Background: the only control of a cat toy is a small tactile switch inside the rear of its body. This piece passes the owner's finger push to it.

Requirements, with heights from the tip of the switch's plunger at rest:
- The plunger is 2 mm across, travels 0.3 mm and needs 3.5 N.
- The body has a round hole of 5.3 mm. Below the hole is a recess of 7.4 mm, whose ceiling is at 1.2 mm.
- The body's outside is at about 2.95 mm over the hole's middle. It curves down to about 2.8 mm at the hole's edge along the split, and to about 2.6 mm at the hole's sides.
- The body is split through the middle of the hole, so the piece can be laid in before closing.
- It can't fall out, and no tolerance may hold the switch down.
- A passing paw or the packing mustn't catch it.
- 60,000 a year, white like the ABS body.

The hole and recess call for a stepped disc. The stem is 5 mm across, with 0.15 mm of play all round; the flange is 6.5 mm, too wide for the hole, so the closed body traps it.

The flange is 0.9 mm thick in a height of 1.2 mm. The remaining 0.3 mm is float: with the button resting on the plunger, size errors up to that amount don't press the switch.

The top is 2.8 mm above the plunger, level with the hole's edge along the split and about 0.2 mm proud of it at the sides. When the button floats out, it stands about 0.3 mm proud along the split and 0.5 mm at the sides. A 0.6 mm radius on its edge gives a claw little to catch: the stem's straight side ends at 2.2 mm, or 2.5 mm when floated out, which is still below the hole's edge. It is injection moulded in the body's ABS, so the whites match, and parted at the top of the flange, which lets both steps draw straight.

CAD program (FreeCAD, mm):

```python
"""Button. Heights (z) are measured from the toy's axle, outward along the button; the plunger's tip at rest is at z = 22.2."""

import FreeCAD as App
import Part
from FreeCAD import Vector

BALL_R = 25
BUTTON_D = 5
BUTTON_FLANGE_D = 6.5
BUTTON_FLANGE_R = (22.2, 23.1)


def peg(at, d, root, tip):
    """A round boss of diameter d from root up to tip."""
    return Part.makeCylinder(d / 2, tip - root, Vector(*at, root))


button = peg((0, 0), BUTTON_FLANGE_D, *BUTTON_FLANGE_R)
button = button.fuse(peg((0, 0), BUTTON_D, BUTTON_FLANGE_R[1], BALL_R)).removeSplitter()
top = [e for e in button.Edges if abs(e.BoundBox.ZMin - BALL_R) < 1e-3 and abs(e.BoundBox.ZMax - BALL_R) < 1e-3]
button = button.makeFillet(0.6, top)

result = button
Part.show(result)
```
